On each side of our combat robot, a bar outside the wheels has to shield them and hold the outer ends of both axles. That makes 2 a year.

Take the point midway between the axles, on the bar's inner face, as datum: x along, y up, z outward.

- Axles: x ±99, y 0, 6 mm shafts ending at z 10.5. Each runs in a flanged bush: body 10 x 8 long, flange 14 x 2. The flange's inner face must lie at z -0.5 to set the wheel's end play.
- Wheels, 51 in diameter, end at z -1.
- A spacer meets the inner face over x ±56, y 0 to 12.5. It has M5 threads at x ±52 and slip holes for 4 mm dowels at x ±42.5, all at y 6.25.
- A switch key under 6 mm passes at x -52, y -6.5 on one side.

The weapon sweeps 23 above the axles. Each bush carries about 30 N, plus blows. Wheels must come off quickly, and mass is very tight.

The bar is a 25 mm high slot shape, 223 mm long, with round ends about the two axles. It stays 10.5 mm below the weapon. I mill it from 6061, 11 mm thick, which keeps the shaft ends 0.5 mm inside its outer face.

Both bush seats and the dowel holes are cut from the inside in one holding, so the axles line up with the spacer. Each bush is pressed in, and its flange sits in a recess 1.5 mm deep, which leaves it 0.5 mm proud as asked.

Only two M5 screws hold the bar, from outside, so both wheels of a side come free with them. The dowels take the shear and put the bushes back in place each time.

Three pockets, 20 mm high and 9 mm deep, take out mass and leave a 2 mm outer skin. Solid lands remain between them for screws, dowels and key hole. The skin will dent under a direct hit; the edges and lands carry the load.

CAD program (FreeCAD, mm):

```python
"""Guard. Shields the wheels and carries the outer ends of both axles: x along it, y up, z inward from the outer face. So x and z run against the brief's, and its inner face is z = 11 here."""

import FreeCAD as App
import Part
from FreeCAD import Vector

SIDES = (1, -1)
CLEAR = {3: 3.4, 4: 4.5, 5: 5.5, 6: 6.6}
LEAD_IN = 0.5
DOWEL_D = 4
DOWEL_PRESS = -0.02
AXLE_Z = 25.5  # height of the wheel axles above the floor
AXLE_Y = 99
POCKET_R = 4.5
GUARD_T = 11
GUARD_H = 25
GUARD_POCKETS = [(0, 76)] + [(s * 73.5, 33) for s in SIDES]
GUARD_POCKET_H, GUARD_POCKET_DEPTH = 20, 9
SPACER_T = 12.5
SPACER_PITCH = 26
SPACER_RISE = (GUARD_H - SPACER_T) / 2  # of its middle above the axles
SPACER_SCREWS = [k * SPACER_PITCH for k in (-2, -1, 1, 2)]
GUARD_SCREWS = [SPACER_SCREWS[0], SPACER_SCREWS[-1]]  # from outside, so that two screws free a side's wheels
GUARD_DOWELS = [s * 42.5 for s in SIDES]
SWITCH_Y, SWITCH_Z, KEY_HOLE_D = 52, 19, 6  # the main switch's long key passes through the guard, 29.5 below the weapon
BUSH_D = 10
BUSH_RECESS_D = 15
BUSH_SUNK = 1.5


def slot(pitch, height, thickness):
    x, r = pitch / 2, height / 2
    outline = Part.Wire([
        Part.LineSegment(Vector(-x, -r, 0), Vector(x, -r, 0)).toShape(),
        Part.Arc(Vector(x, -r, 0), Vector(x + r, 0, 0), Vector(x, r, 0)).toShape(),
        Part.LineSegment(Vector(x, r, 0), Vector(-x, r, 0)).toShape(),
        Part.Arc(Vector(-x, r, 0), Vector(-x - r, 0, 0), Vector(-x, -r, 0)).toShape(),
    ])
    return Part.Face(outline).extrude(Vector(0, 0, thickness))


def pockets(z, rows, height, depth, radius=POCKET_R):
    solids = []
    for x, long in rows:
        box = Part.makeBox(long, height, depth, Vector(x - long / 2, -height / 2, z - depth))
        solids.append(box.makeFillet(radius, [e for e in box.Edges if e.BoundBox.ZLength > depth / 2]))
    return solids


def rims(part, d, z):
    """The round edges of a diameter at a height."""
    return [e for e in part.Edges if isinstance(e.Curve, Part.Circle) and abs(e.Curve.Radius - d / 2) < 1e-3 and abs(e.Curve.Center.z - z) < 1e-3]


GUARD_HOLES, GUARD_DOWEL_HOLES = ([(x, SPACER_RISE) for x in row] for row in (GUARD_SCREWS, GUARD_DOWELS))
KEY_HOLES = [(SWITCH_Y, SWITCH_Z - AXLE_Z)]
GUARD_BUSHES = [(s * AXLE_Y, 0) for s in SIDES]

guard = slot(2 * AXLE_Y, GUARD_H, GUARD_T)
for pocket in pockets(GUARD_T, GUARD_POCKETS, GUARD_POCKET_H, GUARD_POCKET_DEPTH):
    guard = guard.cut(pocket)
for x, y in GUARD_BUSHES:
    guard = guard.cut(Part.makeCylinder(BUSH_D / 2, GUARD_T + 2, Vector(x, y, -1)))
    guard = guard.cut(Part.makeCylinder(BUSH_RECESS_D / 2, BUSH_SUNK + 1, Vector(x, y, GUARD_T - BUSH_SUNK)))
guard = guard.makeChamfer(LEAD_IN, rims(guard, BUSH_D, GUARD_T - BUSH_SUNK))
for holes, d in ((GUARD_HOLES, CLEAR[5]), (GUARD_DOWEL_HOLES, DOWEL_D + DOWEL_PRESS), (KEY_HOLES, KEY_HOLE_D)):
    for x, y in holes:
        guard = guard.cut(Part.makeCylinder(d / 2, GUARD_T + 2, Vector(x, y, -1)))

result = guard
Part.show(result)
```
